In a belt reducer a 15 mm shaft has a rack pinion at one end and a belt pulley at the other, and runs in two 6202 ball bearings (35 mm outside, 11 mm wide). We need what holds these bearings, 450 a year. Heights count from the lower face of the reducer's plate, which is 20 mm thick with a 45 mm bore and four M5 threads in a 40 mm square. Below it lies a fixed wall, 15 mm thick with a 55 mm hole, across which the plate slides 4.5 mm for adjustment. The pinion starts at -23 mm and is centred at -33.5 mm; the pulley starts at +33 mm. At a motor's peak the pinion, which has helical teeth, pushes sideways with 1.5 kN and along the shaft, either way, with 0.5 kN.

Both loads hang outside the bearings, so these belong as far apart as the room allows. The hub runs from -20 to +26 mm and has a seat at each end, with 35 mm between the bearings' middles. The pinion then overhangs by 19 mm, and its side push loads the nearer bearing with 1.5 x (1 + 19/35) = 2.3 kN. The push along the shaft acts at the teeth, 16 mm off the axis, and adds at most 0.5 x 16/35 = 0.2 kN.

It is turned from 6061-T6. The body, 44.96 mm across, fits the plate's bore and passes the wall's hole with 5 mm all round, enough for the 4.5 mm of adjustment. A flange of 68 x 6 mm lies on the plate and takes the four screws. Their heads end at +31 mm, 2 mm short of the pulley.

The seats are bored to 34.98 mm for a light press fit and masked when the hub is anodised. Between them a 31 mm bore leaves shoulders for the outer rings.

CAD program (OpenSCAD, mm):

```openscad
// Bearing hub.

$fn = 96;

eps = 0.01;

CLEAR_M5 = 5.5;
BEARING_6202 = [15, 35, 11];
RING_PRESS = 0.02;
DRIVE_T = 20;
HUB_D = 45;
HUB_FOOT = -20;
HUB_FLANGE_D = 68;
HUB_FLANGE_T = 6;
HUB_HOLES = 40;
HUB_TOP = DRIVE_T + HUB_FLANGE_T;
SIDES = [-1, 1];

bore = BEARING_6202[1] - RING_PRESS;
width = BEARING_6202[2];
spigot = HUB_D - 0.04;

// The bearing hub's outside from the foot up, and its inside from the top down, with two 6202 seats.
outside = [
    [spigot - 2, HUB_FOOT],
    [spigot, HUB_FOOT + 1],
    [spigot, DRIVE_T],
    [HUB_FLANGE_D, DRIVE_T],
    [HUB_FLANGE_D, HUB_TOP - 0.5],
    [HUB_FLANGE_D - 1, HUB_TOP]
];
inside = [
    [bore + 1, HUB_TOP],
    [bore, HUB_TOP - 0.5],
    [bore, HUB_TOP - width],
    [bore - 4, HUB_TOP - width],
    [bore - 4, HUB_FOOT + width],
    [bore, HUB_FOOT + width],
    [bore, HUB_FOOT + 0.5],
    [bore + 1, HUB_FOOT]
];

// A profile of [diameter, z] revolved about z.
module turned(profile) {
    rotate_extrude()
        polygon([for (p = profile) [p[0] / 2, p[1]]]);
}

difference() {
    turned(concat(outside, inside));

    for (a = SIDES, b = SIDES)
        translate([a * HUB_HOLES / 2, b * HUB_HOLES / 2, DRIVE_T - eps])
            cylinder(d = CLEAR_M5, h = HUB_FLANGE_T + 2 * eps);
}
```
